A hand-cranked hole cutter sits on the two rails of a manual tile cutter. This part is its frame.

Datum: the spindle's vertical axis at the height of the rail axes. The rails run along x, and the user's grip is toward −x.

- Rails: 19 mm in diameter, at y = ±31 mm. A clamp plate below pulls the frame down by an M6 stud at x = −52 mm, with up to 4.2 kN.
- Spindle: journals of 11.9 mm below and 13.9 mm above. It turns with 3 N·m and slides 17 mm.
- A spring, 20 mm across, pushes up at z = 81 mm with up to 100 N. Nuts on the spindle land, through a loose plate, at z = 93 mm.
- A squeeze lever, 7 mm thick, pivots on an M5 screw at x = −37.5, z = 100 mm. The hand squeezes it toward a fixed grip with up to 100 N.
- A sheet cover is held by two M4 screws at x = −13.5, z = 85.5 mm, one from each side.
- Grit and damp.
- 20,000 a year.

Saddle, spindle guides, lever pivot and grip must keep their places relative to each other, so I cast them as one piece in aluminium A380.

The saddle spans both rails and sits on their tops in shallow round seats. It is hollowed underneath, except for a 12 mm rib through the stud's hole, which carries the clamp's pull out to the rails.

Cranking pushes the spindle sideways, so its guides are set far apart: a 12 mm bore at the saddle and a 14 mm bore ending at z = 93 mm. Both leave 0.1 mm for the journals. They are reamed in line, and masked when the frame is powder coated.

The upright is 22 mm wide, with a pocket in each side that leaves a thin web between its edges. Gussets tie it to the saddle. At the top, ears 8.4 mm apart take the lever. The fixed grip is a 12.5 mm bar at z = 50 mm with an 18 mm ball at its end, cored from one side to keep its walls even.

CAD program (FreeCAD, mm):

```python
"""Bracket."""

import math

import FreeCAD as App
import Part
from FreeCAD import Vector

DRAFT = 1.5
SIDES = (-1, 1)
RAIL_D = 19
RAIL_Y = 31
SADDLE_X, SADDLE_Y, SADDLE_H = (-67.5, -14), 43, (5.5, 14.5)
UPRIGHT_X, UPRIGHT_Y, GUIDE_R, GUIDE_TOP = (-36, -17.5), 11, 14, 93
UPPER_BORE, LOWER_BORE, SPRING_TOP, LOWER_GUIDE_TOP = 14, 12, 81, 18
GRIP_H, GRIP_D, GRIP_BALL, GRIP_BALL_D = 50, 12.5, (-123, 47), 18
LEVER_AT = (-37.5, 100)
LEVER_GAP = 8.4
STUD_X, STUD_SEAT = -52, SADDLE_H[1]
STUD_RIB = 12
RAIL_SEAT_R = RAIL_D / 2 + 0.1
BARREL_SCREW = (-13.5, 85.5)
BARREL_TAP = 9

ORIGIN = Vector(0, 0, 0)
X, Y, Z = Vector(1, 0, 0), Vector(0, 1, 0), Vector(0, 0, 1)


def polygon(*points):
    """A flat face from its corner points."""
    return Part.Face(Part.makePolygon([*points, points[0]]))


def outline(corners, inset=0, z=0):
    """Edges from counterclockwise corners (x, y), or (x, y, radius) where they are rounded."""
    points = [Vector(c[0], c[1], z) for c in corners]
    bends = []
    for i, (corner, point) in enumerate(zip(corners, points)):
        before = (point - points[i - 1]).normalize()
        after = (points[(i + 1) % len(points)] - point).normalize()
        inward = Z.cross(before + after) * (1 / (1 + before.dot(after)))
        point = point + inward * inset
        if len(corner) == 3:
            turn = math.copysign(1, before.cross(after).z)
            radius = corner[2] - turn * inset
            reach = radius * math.tan(before.getAngle(after) / 2)
            centre = point + inward * (turn * radius)
            middle = centre + (point - centre).normalize() * radius
            bends.append((point - before * reach, middle, point + after * reach))
        else:
            bends.append((point,))
    edges = []
    for bend, following in zip(bends, bends[1:] + bends[:1]):
        if len(bend) == 3:
            edges.append(Part.Arc(*bend).toShape())
        edges.append(Part.LineSegment(bend[-1], following[0]).toShape())
    return edges


def both_sides(*corners):
    """The corners, followed by their mirror images about x = 0."""
    return [*corners, *[(-c[0], *c[1:]) for c in corners[::-1] if c[0]]]


def drafted(corners, depth, angle=DRAFT):
    """The outline drawn up from the xy plane with draft."""
    base = outline(corners)
    end = outline(corners, depth * math.tan(math.radians(angle)), depth)
    faces = [Part.Face(Part.Wire(base)), Part.Face(Part.Wire(end))]
    for low, high in zip(base, end):
        a, b = [v.Point for v in low.Vertexes]
        c, d = [v.Point for v in high.Vertexes]
        if isinstance(low.Curve, Part.Circle):
            sweep = math.degrees(low.LastParameter - low.FirstParameter)
            slope = Part.LineSegment(a, c).toShape()
            faces.append(slope.revolve(low.Curve.Center, low.Curve.Axis, sweep))
        else:
            faces.append(polygon(a, b, d, c))
    return Part.makeSolid(Part.makeShell(faces))


def drafted_block(corners, depth, angle=3):
    """A drafted rectangle from its rounded corners, counterclockwise from the lower left."""
    inset = depth * math.tan(math.radians(angle))
    (x0, y0, _), (x1, y1, _) = corners[0], corners[2]
    block = Part.makeWedge(
        x0, 0, -y1, -y1 + inset, x0 + inset,
        x1, depth, -y0, -y0 - inset, x1 - inset).rotated(ORIGIN, X, 90)
    for i, (x, y, radius) in enumerate(corners):
        centre = Vector(x + radius if x == x0 else x - radius, y + radius if y == y0 else y - radius, 0)
        turn = 180 + 90 * i
        square = Part.makeBox(2 * radius, 2 * radius, depth, centre)
        sector = Part.makeCone(radius, radius - inset, depth, centre, Z, 90)
        block = block.cut(square.rotated(centre, Z, turn)).fuse(sector.rotated(centre, Z, turn))
    return block.removeSplitter().Solids[0]


def from_behind(shape, y):
    """The shape turned to stand on the xz plane at y and point to -y."""
    return shape.rotated(ORIGIN, X, 90).translated(Vector(0, y, 0))


def parted(corners, depth, angle=DRAFT):
    """The outline drawn with draft to both sides of the xz plane, which is the parting."""
    half = drafted(corners, depth, angle)
    return from_behind(half.fuse(half.mirror(ORIGIN, Z)), 0)


def pocket(core, radius=0.8):
    """A drafted core with a rounded floor."""
    floor = max(core.Faces, key=lambda f: f.CenterOfMass.z)
    return core.makeFillet(radius, floor.Edges)


def turned(*corners):
    """The outline (radius, height) revolved about the z axis."""
    return polygon(*[Vector(r, 0, h) for r, h in corners]).revolve(ORIGIN, Z, 360)


def lever_slot_core():
    slot = drafted(
        [(-60, -LEVER_GAP / 2), (-8.2, -LEVER_GAP / 2), (-8.2, LEVER_GAP / 2), (-60, LEVER_GAP / 2)], 30, 1)
    slot = slot.rotated(ORIGIN, X, 180).translated(Vector(0, 0, 110))
    corners = [(-60, 110), (0, 110), (0, 87.7), (-26, 87.7), (-31, 88.5), (-41, 83), (-60, 83)]
    side = polygon(*[Vector(x, LEVER_GAP, z) for x, z in corners]).extrude(Vector(0, -2 * LEVER_GAP, 0))
    return slot.common(side)


def saddle_cores():
    """The rail seats and the pockets under the saddle, and the stud's hole."""
    (left, right), (under, top) = SADDLE_X, SADDLE_H
    seats = [
        Part.makeCylinder(
            RAIL_SEAT_R, right - left + 2, Vector(left - 1, s * RAIL_Y, RAIL_D / 2 - RAIL_SEAT_R), X)
        for s in SIDES
    ]
    hollows = [
        [(x0, -20, 2), (x1, -20, 2), (x1, 20, 2), (x0, 20, 2)]
        for x0, x1 in ((left + 3.5, STUD_X - STUD_RIB / 2), (STUD_X + STUD_RIB / 2, right - 5))
    ]
    hole = Part.makeCone(3.7, 3.3, STUD_SEAT - under, Vector(STUD_X, 0, under))
    return [*seats, *[pocket(drafted_block(h, 4, 5)).translated(Vector(0, 0, under)) for h in hollows], hole]


def grip_cores():
    """The fixed grip and its ball are cored from behind."""
    start, end = GRIP_BALL[0] + 8, UPRIGHT_X[0] - 3
    low, high = GRIP_H - 2.6, GRIP_H + 2.6
    depth = GRIP_BALL_D / 2 + 2.5
    groove = drafted_block([(start, low, 2.5), (end, low, 2.5), (end, high, 2.5), (start, high, 2.5)], depth)
    ball = Part.makeCone(5.5, 5.5 - depth * math.tan(math.radians(3)), depth, Vector(*GRIP_BALL, 0))
    return [from_behind(pocket(core), GRIP_BALL_D / 2) for core in (groove, ball)]


machined = True

(left, right), (under, top), (back, face), (pivot_x, pivot_z) = SADDLE_X, SADDLE_H, UPRIGHT_X, LEVER_AT

slopes = both_sides((SADDLE_Y - 2, top - 2), (SADDLE_Y - 2, top - 0.8), (UPRIGHT_Y + 2, 27.5), (0, 28))
slopes = polygon(*[Vector(-50, y, z) for y, z in slopes]).extrude(Vector(100, 0, 0))
gussets = [
    parted([(x0, under), (x1, under), (x1, 40), (x0, 40)], SADDLE_Y, 0.8).common(slopes)
    for x0, x1 in ((back, back + 3.5), (right - 4, right))
]

# the upright: a column, and the lever's head whose sloping front runs down into it
column = [(back + 6, top - 2), (face, top - 2), (face, GUIDE_TOP - 1), (back + 6, GUIDE_TOP - 1)]
head = [(back, top - 2), (pivot_x + 17.8, top - 2), (pivot_x + 17.8, pivot_z - 11.3), (pivot_x + 4, pivot_z + 8.5, 7),
        (pivot_x - 8, pivot_z + 8.5, 7), (pivot_x - 8, pivot_z - 2.5, 7), (back, 83, 6)]
bracket = parted(head, UPRIGHT_Y).fuse(parted(column, UPRIGHT_Y)).removeSplitter()
flute = [(back + 3, top - 1, 1.5), (face - 2.5, top - 1, 1.5), (face - 2.5, 83, 6.4), (back + 3, 83, 6.4)]
recess = from_behind(pocket(drafted_block(flute, UPRIGHT_Y - 2)), UPRIGHT_Y)
flute_middle = Vector((flute[0][0] + flute[1][0]) / 2, 0, 0)
bracket = bracket.cut(recess).cut(recess.rotated(flute_middle, Z, 180))

saddle = parted(
    [(left, under - 3), (right, under - 3), (right, top, 1.5), (left, top, 1.5)], SADDLE_Y, 0.8)
footprint = outline([(left - 0.3, -SADDLE_Y, 7), (right + 0.3, -SADDLE_Y, 5),
                     (right + 0.3, SADDLE_Y, 5), (left - 0.3, SADDLE_Y, 7)], z=under)
saddle = saddle.common(Part.Face(Part.Wire(footprint)).extrude(Vector(0, 0, top)))
bracket = bracket.fuse(saddle)
for gusset in gussets:
    bracket = bracket.fuse(gusset)
bracket = bracket.removeSplitter()

# fixed grip
grip = Part.makeCylinder(GRIP_D / 2, back + 1 - GRIP_BALL[0], Vector(GRIP_BALL[0], 0, GRIP_H), X)
ball = Part.makeSphere(GRIP_BALL_D / 2, Vector(GRIP_BALL[0], 0, GRIP_BALL[1]))
bracket = bracket.fuse(grip).fuse(ball)
for core in grip_cores():
    bracket = bracket.cut(core)

# the spindle's two guides
plan = [Vector(x, y, under) for x, y in (
    (0, GUIDE_R), (face, GUIDE_R), (face - 4, UPRIGHT_Y - 1),
    (face - 4, -UPRIGHT_Y + 1), (face, -GUIDE_R), (0, -GUIDE_R))]
nose = Part.Arc(plan[-1], Vector(GUIDE_R, 0, under), plan[0]).toShape()
plan = Part.Wire([nose, *Part.makePolygon(plan).Edges])
plan = Part.Face(plan).extrude(Vector(0, 0, GUIDE_TOP - under))
for z0, z1 in ((under - 2, under + 5.5), (GUIDE_TOP - 5, GUIDE_TOP + 2)):
    guide = parted([(face - 5, z0), (GUIDE_R + 1, z0), (GUIDE_R + 1, z1), (face - 5, z1)], GUIDE_R, 2)
    bracket = bracket.fuse(guide.common(plan))
bracket = bracket.fuse(turned((0, under + 1), (10, under + 1), (10, LOWER_GUIDE_TOP - 0.5), (0, LOWER_GUIDE_TOP)))
bracket = bracket.fuse(
    turned((0, SPRING_TOP - 0.32), (11, SPRING_TOP + 0.12), (11, GUIDE_TOP - 1), (0, GUIDE_TOP - 1)))
x, z = BARREL_SCREW
bracket = bracket.fuse(
    parted([(face - 1, z - 4), (x + 4, z - 4, 3.5), (x + 4, z + 4), (face - 1, z + 4)], GUIDE_R))
bracket = bracket.removeSplitter()
for core in (lever_slot_core(), *saddle_cores()):
    bracket = bracket.cut(core)

if machined:
    bracket = bracket.cut(Part.makeCylinder(UPPER_BORE / 2, 30, Vector(0, 0, GUIDE_TOP - 30)))
    bracket = bracket.cut(Part.makeCylinder(LOWER_BORE / 2, 30))
    bracket = bracket.cut(
        Part.makeCylinder(5.1 / 2, 2 * UPRIGHT_Y, Vector(pivot_x, UPRIGHT_Y, pivot_z), -Y))
    bracket = bracket.cut(Part.makeCylinder(3.3 / 2, 2 * GUIDE_R, Vector(x, GUIDE_R, z), -Y))
    for y in (GUIDE_R, BARREL_TAP - GUIDE_R):
        bracket = bracket.cut(Part.makeCylinder(4 / 2, BARREL_TAP, Vector(x, y, z), -Y))

result = bracket.removeSplitter()
Part.show(result)
```
